The jacket insulates a freeze dryer's steel pot, which runs at -55 °C in a room of 25 °C and 60% humidity, where its outside must not gather dew. From the pot's axis and the underside of the plastic ring that it hangs from, the wall's radius is 111.5 mm, a cooling coil reaches 121.5 mm between 66 and 192 mm down, and the floor falls at 10° to a 10 mm drain pipe, 233 mm down; a 19 mm pipe to the left and two sensor tubes to the front and right, 12 mm wide and from a radius of 148.5 mm outward 19 mm wide, leave 27 mm down, an 8 mm refrigerant line with a 2 mm capillary leaves to the rear 72 mm down and 40 mm left of the axis, the 3 mm lead of a temperature sensor on the wall leaves to the right rear 83 mm down, and six screw heads on 12 mm washers stand 5 mm proud of the ring at a radius of 124 mm. The left pipe turns down with its near side 167 mm from the axis, the clamp of the hose that is later pushed on it comes to 162.5 mm, and the drain turns off 301 mm down; 300 pots a year need one.

Dew forms below about 17 °C in this room, so the skin has to stay warmer than that. With a radius of 161 mm there are 39.5 mm of foam over the coil. On a round pot they count as 161 x ln(161/121.5) = 45 mm. About 80 K / (0.045/0.025 + 1/8) = 42 W/m² then passes the skin, which settles some 5 K below the room, near 20 °C. The radius also stays 6 mm clear of the pipe on the left, and 1.5 mm clear of its hose clamp.

No cut block could close round so many pipes without gaps. Closed-cell polyurethane is therefore foamed in place, in a split shell round the finished pot, and fills every recess, also round the screw heads. The pot and the coil's brazed joints, which the foam buries, must pass their leak tests first, because the foam can't be taken off again.

The underside follows the floor's 10° cone, which keeps about 38 mm there without waste. Its outer corner is rounded by 30 mm, where a sharp one would only add foam.

The part in build123d (millimetres):

```python
"""Foam jacket. z is the height above the room's floor, with the plastic ring's underside at JACKET_TOP = 726.8; x points right and y to the rear."""

from math import radians, tan
from build123d import *

HEIGHT = 750
SKIN = 1.2
PLATE = 2
BUSH_H = 10
DECK_TOP = HEIGHT - SKIN - BUSH_H
DECK_Z = DECK_TOP - PLATE
POT_R = 110
POT_T = 1.5
POT_Z = 525
DISH_H = 30
DISH_FLAT = 15
DISH_ANGLE = 10
BREAK_T = 10
FLANGE_BOLT_R = 124
BOLT_ANGLES = (15, 75, 135)
STUB_Z = 700
STUB_D = 19
BOSS_L, BOSS_HEAD, BOSS_NECK, BOSS_ANGLES = 55, 16, 12, (270, 0)  # the thin neck keeps the cold from the sensors
PIPE_X, PIPE_END_Z, PIPE_BEND = -177, 580, 30
DRAIN_D = 10
DRAIN_BEND = 25
DRAIN_FALL = 2
DRAIN_END_X = -100
DRAIN_LEVEL_X = -175
DISH_Z = POT_Z - DISH_H
JACKET_R, JACKET_Z, JACKET_CORNER = 161, 452, 30  # 40 of foam over the coil: its skin stays at 20 C in a room of 25 C
COIL = (9.52, 0.75)
SUCTION = (7.94, 0.75)
CAPILLARY = (2, 0.7)
COIL_Z, COIL_PITCH, COIL_TURNS, TAIL_BEND, TAIL_END_Y, SOCKET = 540, 20, 5.75, 25, 153, 10
TAIL_LEAD, INLET_LEAD = 15, 40
TAIL_X = -TAIL_LEAD - TAIL_BEND
COIL_R = POT_R + POT_T + COIL[0] / 2
COIL_TOP = COIL_Z + COIL_PITCH * COIL_TURNS
COMPRESSOR_Y = -100
SUCTION_PORT = (TAIL_X, COMPRESSOR_Y + 100, 220)
CONDENSER_OUT = (155, -275, 127)
DRIER_L = 100
LINE_BEND = 30
SUCTION_Y = 210
CAPILLARY_R, CAPILLARY_TURNS, CAPILLARY_PITCH, CAPILLARY_Y = 25, 8.25, 2.5, 10
CAPILLARY_IN = 30
VALVE_Z = 420
UNDER = (Align.CENTER, Align.CENTER, Align.MAX)
CUT = Mode.SUBTRACT
FLANGE_BOLTS = [Rot(0, 0, a + half) * Pos(FLANGE_BOLT_R, 0) for half in (0, 180) for a in BOLT_ANGLES]
CAPILLARY_COIL = (CONDENSER_OUT[0] - CAPILLARY_R, CAPILLARY_Y, CONDENSER_OUT[2])


def turned(profile):
    """A round piece from its (r, z) outline."""
    with BuildPart() as piece:
        with BuildSketch(Plane.XZ):
            Polygon(*profile, align=None)
        revolve(axis=Axis.Z)
    return piece.part


def tube(path, d, wall=None):
    with BuildPart() as piece:
        with BuildSketch(Plane(path @ 0, z_dir=path % 0)):
            Circle(d / 2)
            if wall:
                Circle(d / 2 - wall, mode=CUT)
        sweep(path=path)
    return piece.part


def run(points, radius):
    with BuildLine() as path:
        FilletPolyline(*points, radius=radius)
    return path.wire()


def radial(angle, r, z):
    """A place about the z axis whose own z points outward."""
    return Rot(0, 0, angle) * Pos(r, 0, z) * Rot(0, 90, 0)


def on_drain(x):
    """A point of the drain, which falls all the way to the valve."""
    return (x, 0, VALVE_Z + (x - DRAIN_LEVEL_X) * tan(radians(DRAIN_FALL)))


DRAIN_RUN = [(0, 0, DISH_Z), on_drain(0), on_drain(DRAIN_END_X)]
STUB_R = POT_R - 0.5
PIPE_RUN = [(-STUB_R, 0, STUB_Z), (PIPE_X, 0, STUB_Z), (PIPE_X, 0, PIPE_END_Z)]
BOSS_OUTSIDE = [(BOSS_NECK / 2, 0), (BOSS_NECK / 2, BOSS_L - BOSS_HEAD), (STUB_D / 2, BOSS_L - BOSS_HEAD), (STUB_D / 2, BOSS_L)]
BOSSES = [radial(angle, STUB_R, STUB_Z) for angle in BOSS_ANGLES]


def boss_form():
    return turned([(0, 0), *BOSS_OUTSIDE, (0, BOSS_L)])


COIL_IN, COIL_OUT = (-COIL_R, INLET_LEAD, COIL_Z), (TAIL_X, TAIL_END_Y, COIL_TOP)


def coil_tails():
    return [Edge.make_line(COIL_IN, (-COIL_R, 0, COIL_Z)), run([COIL_OUT, (TAIL_X, COIL_R, COIL_TOP), (0, COIL_R, COIL_TOP)], TAIL_BEND)]


def socketed(port, depth=SOCKET):
    return (port[0], port[1] - depth, port[2])


def beside(points, dx):
    return [(x + dx, y, z) for x, y, z in points]


SUCTION_RUN = [socketed(COIL_OUT), (TAIL_X, SUCTION_Y, COIL_TOP), (TAIL_X, SUCTION_Y, SUCTION_PORT[2]), socketed(SUCTION_PORT)]
DRIER_OUT = (CONDENSER_OUT[0], CONDENSER_OUT[1] + DRIER_L - SOCKET, CONDENSER_OUT[2])
CAPILLARY_X = TAIL_X - (SUCTION[0] + CAPILLARY[0]) / 2
RISER_Y, CAPILLARY_TOP = CAPILLARY_Y + CAPILLARY_R, DRIER_OUT[2] + CAPILLARY_TURNS * CAPILLARY_PITCH
CAPILLARY_RUN = [(CAPILLARY_COIL[0], RISER_Y, CAPILLARY_TOP), (CAPILLARY_X, RISER_Y, CAPILLARY_TOP), (CAPILLARY_X, RISER_Y, SUCTION_PORT[2]),
                 *beside(SUCTION_RUN[2:0:-1], CAPILLARY_X - TAIL_X), (CAPILLARY_X, TAIL_END_Y - SOCKET, COIL_TOP),
                 socketed(COIL_IN, -LINE_BEND), socketed(COIL_IN, CAPILLARY_IN)]
JACKET_TOP = DECK_Z - BREAK_T


def jacket_form():
    with BuildPart() as form:
        with BuildSketch(Plane.XZ) as half:
            Polygon((0, JACKET_Z), (JACKET_R, JACKET_Z + JACKET_R * tan(radians(DISH_ANGLE))), (JACKET_R, JACKET_TOP), (0, JACKET_TOP), align=None)
            fillet(half.vertices().sort_by(Axis.Y)[1], JACKET_CORNER)
        revolve(axis=Axis.Z)
    return form.part


def trap_form():
    """All that the foam is poured round, but for the temperature sensor's thin lead."""
    wall, band, floor = POT_R + POT_T, COIL_R + COIL[0] / 2 + 0.5, DISH_Z - POT_T
    low, high = COIL_Z - COIL[0] / 2 - 0.5, COIL_TOP + COIL[0] / 2 + 0.5  # the coil is taken as a plain band
    pot = turned([(0, floor), (DISH_FLAT, floor), (wall, floor + (wall - DISH_FLAT) * tan(radians(DISH_ANGLE))),
                  (wall, low), (band, low), (band, high), (wall, high), (wall, JACKET_TOP), (0, JACKET_TOP)])
    return pot + [*[at * boss_form() for at in BOSSES], *[tube(tail, COIL[0]) for tail in coil_tails()],
                  *[Pos(0, 0, JACKET_TOP) * at * Cylinder(6, 5, align=UNDER) for at in FLANGE_BOLTS],
                  tube(run(PIPE_RUN, PIPE_BEND), STUB_D), tube(run(DRAIN_RUN, DRAIN_BEND), DRAIN_D),
                  tube(run(SUCTION_RUN, LINE_BEND), SUCTION[0]), tube(run(CAPILLARY_RUN, LINE_BEND), CAPILLARY[0] + 0.08)]


result = jacket_form() - trap_form()
```
